Design the barrel of a hand pump that stands on a hydraulic puller. Heights count from the top face of the valve block beneath it.

- Valve block: the barrel must hold it down against 21 kN. A pilot 14 mm across stands 0.8 mm proud, inside an O-ring of 15 x 1.5.
- Neck of the body: M24 x 1.5 from 3 to 21.5 mm, then a 24.2 mm bore to 28 mm. Unpressurised oil reaches the thread and must not escape.
- Plunger: 8.96 mm; its seal works between 8 and 28 mm, at 825 bar.
- A bladder with a 34 mm throat slips over the barrel afterwards, then a cover with a 24.5 mm hole, underside at 39.5 mm.
- Cover nut: M24 x 1.5, from 41 to 55 mm.
- Lever collar: 20 mm bore, from 56 to 79.5 mm. It swivels but shouldn't flop, and is pulled up with 4.9 kN, 25 mm off the axis.
- Collar nut: M16 x 1.5, from 80 to 94.8 mm; the lever lands on it.
- 3,000 a year.

One turned piece does four jobs: cylinder, clamp, post for the cover and pivot for the lever. It is 42CrMo4 at 35 HRC, blackened, with a 9 mm bore honed after tempering.

The collar's pull bends the journal: 4,900 N × 25 mm = 123 Nm, or about 166 MPa at the foot of the 19.9 mm journal. Pressure adds little, since it stays below the plunger's seal, where the wall above the end recess is over 6 mm thick.

A 27 mm hexagon between neck and cover takes the tightening torque. At 130 Nm the M24 thread clamps with about 27 kN, above the 21 kN needed. Its corners are turned to 31 mm, so the bladder's throat passes.

The lower end has a recess 18 mm across and 1.2 mm deep for the block's O-ring. A 3 mm groove above the neck thread is both thread relief and O-ring seat. Another O-ring, high on the journal, damps the collar. The bore's mouth opens at 30 degrees a side to lead in the plunger's seal.

The part in CadQuery (millimetres):

```python
"""Pump barrel. Heights here count from the lower end of the puller's body; the valve block's top face lies at 243."""

import math
import cadquery as cq

RELIEF_W = 3
RELIEF_DEPTH = 1.1
POINT_SLOPE = math.tan(math.radians(30))
CORD_GROOVE = 2.2
CORD_DEPTH = 1.2
NECK_FLOOR = 213
NECK_THREAD = 24
MOUTH_D = 24.2
MOUTH_Z = 264.5
BLOCK_H = 30
RECESS_D = 18
BARREL_Z = NECK_FLOOR + BLOCK_H
NECK_SEAL_D, NECK_SEAL_Z = MOUTH_D - 2 * CORD_DEPTH, MOUTH_Z + 2
CAP_THREAD = 24
COLLAR_Z = 299
JOURNAL_D = 20
NUT_Z = 323
NUT_THREAD = 16
BARREL_TOP, BARREL_NOSE_L, COLLAR_SEAL_Z = 337.5, 4, 317  # the collar's O-ring lies high, where the lever bends the barrel least
HEX_AF, HEX_D, HEX_Z, HEX_TOP = 27, 31, 272, 280  # the barrel's hexagon, above the bladder
PLUNGER_D = 9
BARREL_MOUTH = PLUNGER_D + 2 * POINT_SLOPE  # lead-in for the plunger's seal

BARREL_GROOVES = [(JOURNAL_D - 2 * CORD_DEPTH, COLLAR_SEAL_Z, CORD_GROOVE), (NUT_THREAD - 2 * RELIEF_DEPTH, NUT_Z + RELIEF_W / 2, RELIEF_W),
                  (NECK_SEAL_D, NECK_SEAL_Z, RELIEF_W)]

NOSE_R = NECK_THREAD / 2 - RELIEF_DEPTH
NECK_R = (MOUTH_D - 0.1) / 2
JOURNAL_R = (JOURNAL_D - 0.1) / 2

barrel = (
    cq.Workplane("XZ")
    .moveTo(PLUNGER_D / 2, BARREL_Z + CORD_DEPTH)
    .lineTo(RECESS_D / 2, BARREL_Z + CORD_DEPTH)
    .lineTo(RECESS_D / 2, BARREL_Z)
    # nose and neck
    .lineTo(NOSE_R, BARREL_Z)
    .lineTo(NOSE_R, BARREL_Z + BARREL_NOSE_L)
    .lineTo(NECK_THREAD / 2, BARREL_Z + BARREL_NOSE_L + RELIEF_DEPTH)
    .lineTo(NECK_THREAD / 2, NECK_SEAL_Z - 1)
    .lineTo(NECK_R, NECK_SEAL_Z + 1)
    .lineTo(NECK_R, HEX_Z - 0.5)
    .tangentArcPoint((0.5, 0.5))
    # hexagon
    .lineTo(HEX_D / 2, HEX_Z)
    .lineTo(HEX_D / 2, HEX_TOP)
    .lineTo(CAP_THREAD / 2 + 0.8, HEX_TOP)
    .tangentArcPoint((-0.8, 0.8))
    # cap thread, journal and nut thread
    .lineTo(CAP_THREAD / 2, COLLAR_Z - 1)
    .lineTo(CAP_THREAD / 2 - 1, COLLAR_Z)
    .lineTo(JOURNAL_R, COLLAR_Z)
    .lineTo(JOURNAL_R, NUT_Z - 0.5)
    .lineTo(JOURNAL_R - 0.5, NUT_Z)
    .lineTo(NUT_THREAD / 2, NUT_Z)
    .lineTo(NUT_THREAD / 2, BARREL_TOP - 1)
    .lineTo(NUT_THREAD / 2 - 1, BARREL_TOP)
    # bore
    .lineTo(BARREL_MOUTH / 2, BARREL_TOP)
    .lineTo(PLUNGER_D / 2, BARREL_TOP - 1)
    .close()
    .revolve(360, (0, 0, 0), (0, 1, 0))
)

for d, z, width in BARREL_GROOVES:
    groove = cq.Workplane("XY", origin=(0, 0, z - width / 2)).circle(HEX_D / 2).circle(d / 2).extrude(width)
    barrel = barrel.cut(groove)

hexagon = cq.Workplane("XY").polygon(6, HEX_AF / math.cos(math.radians(30))).extrude(BARREL_TOP)
result = barrel.intersect(hexagon)
```
